This is the wearer's-side half of a sliding hand collar that moves the knee lock of a wearable chair. Datum: knee and tube axes, z up, y toward the wearer; positions in the middle setting, travel +8/−6.5 mm.

- Lock bar: 6 × 8 × 39 mm along x at z −43.5, tapped M3 along y at its middle. The leg takes its load; this part only moves and centres it.
- Leg: a tongue 33 mm wide, out to y 25, with a 9.8 mm middle channel. Below z −75, a 46 × 34 mm oval tube with lugs at x ±6.6, 4 mm wide, out to y 20.3.
- Spring: 9 mm across at y 11.3, top at z −49.9, pushing up with 8 to 22 N.
- Catch: 1.5 mm plate at z −97, sliding 4.6 mm along x, out through either side.
- Stowed leg: hooks behind a beam face at y 28.2 that ends 35.8 mm from the knee.
- Back half: joins at y = 0, screws at x ±27.3, z −81.
- 40,000 yearly.

One post does three jobs. It reaches from the front plate through the tongue's channel, stands on the spring and grips the lock bar between two jaws. At 9.4 mm wide in a 9.8 mm channel it keeps the bar central. An M3 screw runs down its hollow middle and pulls the bar into the jaws, so the bar can be passed through the leg first.

The stowed leg hangs on the plate's top edge. I put that edge at z −32 with its outer face at y 27.7. It overlaps the beam's face by about 3 mm after the corner radius, and a 6.5 mm pull clears it.

PA6-GF30, injection moulded in two plates, makes post, ribs and grooves in one pull. Walls are 2.3 mm. A 2.4 mm rib braces the post and keeps the spring from bowing out; as thick as the wall it stands on, it may leave a faint sink line down the front. Two ribs form the catch's groove, and both side walls are slit, so the same moulding serves left and right legs. Two tapered pilots, 5 mm across, locate the back half.

CAD program (CadQuery, mm):

```python
"""Selector front."""

import math
import cadquery as cq

DRAFT = 1
RIB_DRAFT = 0.6
CORE_DRAFT = 0.5
PLAY = 0.2  # a side, between mouldings that slide
LEAD_IN = 0.6
SMALL_PILOT = 2.4
BAR_W = 6
BAR_H = 8
BAR_R = 1
BAR_Z = -43.5
BAR_SCREW_CLEAR = 3.4
FLAT = 12  # the straight part of the oval section
TUBE_TOP = -75
TUBE_R = 17
TONGUE = 33
TONGUE_FRONT = 25
CHANNEL_W = 9.8
POST_W, POST_WALL = CHANNEL_W - 2 * PLAY, 2.4  # the selector's post, which carries the bar and centres it in the middle channel
LUG_X = 6.6
LUG_W = 4
LUG_Y = 20.3
SELECTOR_TOP, SELECTOR_END, SELECTOR_TOP_W, SELECTOR_END_W = -26.5, -102, 58, 67
SELECTOR_WALL = 2.3
LIP_Y, LIP_Z = TONGUE_FRONT + 0.4, -32  # the top of the front plate, which latches the folded leg
SELECTOR_DEPTH, SELECTOR_TIP, SELECTOR_ROUND = LIP_Y + SELECTOR_WALL, 9, 3
SELECTOR_SCREWS = [(s * 27.3, -81) for s in (-1, 1)]
SELECTOR_BOSS = 7
SELECTOR_PILOT = (5, 2)
SELECTOR_RIB = (-58, 1.6, 18)  # z, thickness and edge of a rib on each side of the tongue
SPRING_Y, SPRING_KEEPER = 11.3, (2.4, -66)  # the return spring lies between the tongue's ribs, under the post
LATCH_Z = -97
LATCH_T = 1.5
LATCH_STEM = (0.3, 11)
LATCH_GROOVE = (30, 21, 2)
SPRING_FOOT = TUBE_TOP - 0.1
SELECTOR_SPRING = (0.9, 9, 11, 41, BAR_Z - BAR_H / 2 - POST_WALL - SPRING_FOOT)
SIDES = (-1, 1)


def at_y(y):
    """The workplane at y, with x across and z up; it faces -y."""
    return cq.Workplane("XZ", origin=(0, y, 0))


def oblong(plane, u0, u1, v0, v1):
    """A rectangle between two pairs of edges, on the workplane."""
    return plane.center((u0 + u1) / 2, (v0 + v1) / 2).rect(abs(u1 - u0), abs(v1 - v0))


def rounded(width, height, radius):
    return cq.Sketch().rect(width, height).vertices().fillet(radius)


def mirrored(points):
    """A closed outline from its right half."""
    return [*points, *((-u, v) for u, v in reversed(points))]


def selector_half_width(z):
    return (SELECTOR_TOP_W + (SELECTOR_END_W - SELECTOR_TOP_W) * (z - SELECTOR_TOP) / (SELECTOR_END - SELECTOR_TOP)) / 2


def selector_block(inset, z0, z1, depth):
    """A drafted block between two heights, inset from the sides of the selector."""
    outline = mirrored([(selector_half_width(z) - inset, z) for z in (z0, z1)])
    return at_y(0).polyline(outline).close().extrude(-depth, taper=DRAFT)


def selector_side_view(wall=0):
    """The outline in y and z of the half before the tube, or of the room inside it, right across the selector."""
    depth, end = SELECTOR_DEPTH - wall, SELECTOR_END + wall
    tip = (SELECTOR_TIP, SELECTOR_TOP - 0.3)
    top = [(LIP_Y - 3, LIP_Z + 0.1), (depth, LIP_Z)]
    return (
        cq.Workplane("YZ", origin=(-SELECTOR_END_W, 0, 0))
        .polyline([(0, SELECTOR_TOP), tip, *top, (depth, end + 0.4), (0, end)])
        .close()
        .extrude(2 * SELECTOR_END_W)
        .edges(cq.selectors.NearestToPointSelector((0, depth, end)))
        .fillet(SELECTOR_ROUND - wall)
        .edges(cq.selectors.NearestToPointSelector((0, *tip)))
        .fillet(5)
    )


def selector_fork():
    """The room between the cheeks, closed by a plate on the wearer's side."""
    fork = selector_block(SELECTOR_WALL + 0.1, TUBE_TOP, SELECTOR_TOP + 2, LIP_Y)
    tongue = oblong(at_y(0), -TONGUE / 2 - LEAD_IN, TONGUE / 2 + LEAD_IN, TUBE_TOP - 2 * SELECTOR_WALL, TUBE_TOP + 1)
    return fork.union(tongue.extrude(-LIP_Y, taper=DRAFT))


def selector_hollow():
    """The room inside the collar, round two screw bosses."""
    hollow = selector_block(SELECTOR_WALL, SELECTOR_END + 1, TUBE_TOP - SELECTOR_WALL, SELECTOR_DEPTH)
    # the bosses are widest at the plate
    spread = SELECTOR_DEPTH * math.tan(math.radians(DRAFT))
    for x, z in SELECTOR_SCREWS:
        boss = rounded(
            abs(x) + SELECTOR_BOSS / 2 + 2 * spread,
            SELECTOR_BOSS / 2 - z + 2 * spread,
            SELECTOR_BOSS / 2 + spread,
        )
        hollow = hollow.cut(
            at_y(SELECTOR_DEPTH)
            .center(1.5 * x - math.copysign(SELECTOR_BOSS / 4, x), (z - SELECTOR_BOSS / 2) / 2)
            .placeSketch(boss)
            .extrude(SELECTOR_DEPTH, taper=DRAFT)
        )
    return hollow.intersect(selector_side_view(SELECTOR_WALL))


def selector_bore():
    radius = TUBE_R + PLAY
    return (
        cq.Workplane("XY", origin=(0, 0, TUBE_TOP + 1))
        .slot2D(FLAT + 2 * radius, 2 * radius)
        .extrude(SELECTOR_END - TUBE_TOP - 2)
    )


def selector_half():
    return (
        selector_block(0, SELECTOR_END - 2, SELECTOR_TOP + 2, SELECTOR_DEPTH + 1)
        .intersect(selector_side_view())
        .cut(selector_fork())
        .cut(selector_hollow())
        .cut(selector_bore())
    )


length, edge, wall = LATCH_GROOVE
front = selector_half()

# ways for the tube's lugs, and a slit in each side wall for the catch, which fits either way round
for side in SIDES:
    way = oblong(
        at_y(0),
        side * (LUG_X - LUG_W / 2 - LEAD_IN),
        side * (LUG_X + LUG_W / 2 + LEAD_IN),
        SELECTOR_END - 1,
        LATCH_Z,
    )
    front = front.cut(way.extrude(-LUG_Y - 2 * PLAY, taper=DRAFT))
front = front.cut(
    at_y(0)
    .center(0, LATCH_Z)
    .rect(SELECTOR_END_W + 2, LATCH_T + 2.5 * PLAY)
    .extrude(-LATCH_STEM[1] - PLAY, taper=RIB_DRAFT)
)

# a hollow post stands on the return spring, and holds the lock bar between two jaws
front = front.union(
    at_y(LIP_Y)
    .center(0, BAR_Z)
    .placeSketch(rounded(POST_W, BAR_H + 2 * POST_WALL + PLAY, 1))
    .extrude(LIP_Y + BAR_W / 2 - BAR_R, taper=RIB_DRAFT)
)
spread = BAR_W * math.tan(math.radians(DRAFT))
front = front.cut(
    at_y(-BAR_W / 2)
    .center(0, BAR_Z)
    .rect(2 * POST_W + 2 * spread, BAR_H + 0.1 + 2 * spread)
    .extrude(-BAR_W, taper=DRAFT)
)
jaw_y = BAR_R - BAR_W / 2
front = front.edges(
    cq.selectors.BoxSelector(
        (-1, jaw_y - 0.1, BAR_Z - BAR_H / 2 - 1),
        (1, jaw_y + 0.1, BAR_Z + BAR_H / 2 + 1),
    )
).chamfer(LEAD_IN)
front = front.cut(
    at_y(BAR_W / 2)
    .center(0, BAR_Z)
    .placeSketch(rounded(POST_W - 2 * POST_WALL, BAR_H - PLAY, 1.5))
    .extrude(BAR_W / 2 - LIP_Y, taper=RIB_DRAFT)
)
front = front.cut(at_y(LIP_Y).center(0, BAR_Z).circle(BAR_SCREW_CLEAR / 2).extrude(-SELECTOR_WALL))

# a rib that braces the post and keeps the spring in
for ends in ((SPRING_KEEPER[1], BAR_Z - BAR_H / 2 - 1), (BAR_Z + BAR_H / 2 + 1, LIP_Z - 1)):
    rib = oblong(at_y(LIP_Y), -SPRING_KEEPER[0] / 2, SPRING_KEEPER[0] / 2, *ends)
    front = front.union(rib.extrude(LIP_Y - SPRING_Y - SELECTOR_SPRING[1] / 2 - 2 * PLAY, taper=RIB_DRAFT))

# a rib on each side of the tongue
rib_z, rib_t, rib_edge = SELECTOR_RIB
for side in SIDES:
    rib = oblong(
        at_y(LIP_Y),
        side * (TONGUE / 2 + LEAD_IN),
        side * (selector_half_width(rib_z) - 1.5),
        rib_z - rib_t / 2,
        rib_z + rib_t / 2,
    )
    front = front.union(rib.extrude(LIP_Y - rib_edge, taper=RIB_DRAFT))

# a groove for the catch
for side in SIDES:
    ends = [LATCH_Z + side * (LATCH_T / 2 + 0.1 + t) for t in (0, wall)]
    rib = oblong(at_y(LIP_Y + 1), -length / 2, length / 2, *ends)
    front = front.union(rib.extrude(LIP_Y + 1 - edge, taper=RIB_DRAFT))

# two hollow pilots locate the back half
front = front.union(
    at_y(0).pushPoints(SELECTOR_SCREWS).circle(SELECTOR_PILOT[0] / 2).extrude(SELECTOR_PILOT[1], taper=10)
)
front = front.cut(
    at_y(-SELECTOR_PILOT[1])
    .pushPoints(SELECTOR_SCREWS)
    .circle(SMALL_PILOT / 2 + 0.05)
    .extrude(-LIP_Y, taper=CORE_DRAFT)
)

result = front
```
